A spring drum that balances a robot's arm needs its rear end closed. The drum's flange is 372 mm across with a 310 mm bore, and has eight M10 threads on a 340 mm circle, the first at 22.5°. At its rearmost the piston inside stops 4.5 mm short of the flange face, but its hub, up to 102 mm across, stands 8.5 mm out past that face; a separate cap, held by four M6 screws on a 152 mm circle at 45°, covers the hub. If the rod's pin is drawn, the springs push the 283 mm piston back against this part with 12 kN. While the pins are fitted, a jack in the cap's place holds the piston against the springs, with 13 kN when the arm is upright. It works indoors, and 1,500 are needed a year.

In service the rod holds the springs, so the plate mostly keeps dirt out; its real loads come when the balancer is fitted or changed. The piston meets it near the rim, 28 mm inside the screw circle. If the M10s are taken to support the plate without clamping it, the moment is greatest at the middle hole's edge: 0.063 × 12,000 N = 756 N mm per mm, which bends 9.53 mm plate to about 50 MPa. Each M10 then takes 1.5 kN. The jack bends the plate more, as its 13 kN acts on the cap's 152 mm circle, 94 mm inside the M10s. With the M10s taken in the same way, the moment at the hole's edge is 0.24 × 13,000 N = 3,135 N mm per mm, or about 207 MPa. S235 yields at 235 MPa, so the plate holds with little to spare, and the pins must go in with the arm upright, where the springs push least.

It is laser-cut from S235, tapped and powder-coated. The middle has a 120 mm hole, 9 mm clear of the hub all round, and with the cap off a fitter can reach the piston through it. The cap's four M6 threads are tapped straight into the plate, which is more than one and a half diameters thick, so no nuts sit inside the drum. The outline is an octagon with 90 mm corners. The screws lie in those corners, which reach 184.6 mm and so stay within the flange's 186.

CAD program (CadQuery, mm):

```python
"""End plate, drawn on z = 0."""

import cadquery as cq

CLEARANCE = {10: 11}
END_PLATE_T = 9.53

result = (
    cq.Workplane("XY")
    .polygon(8, 2 * 192)
    .extrude(END_PLATE_T)
    .edges("|Z")
    .fillet(90)
    .rotate((0, 0, 0), (0, 0, 1), 22.5)
    .faces(">Z")
    .workplane(origin=(0, 0, END_PLATE_T))
    .hole(120)
    .polarArray(170, 22.5, 360, 8)
    .hole(CLEARANCE[10])
    .polarArray(76, 45, 360, 4)
    .hole(6)
)
```
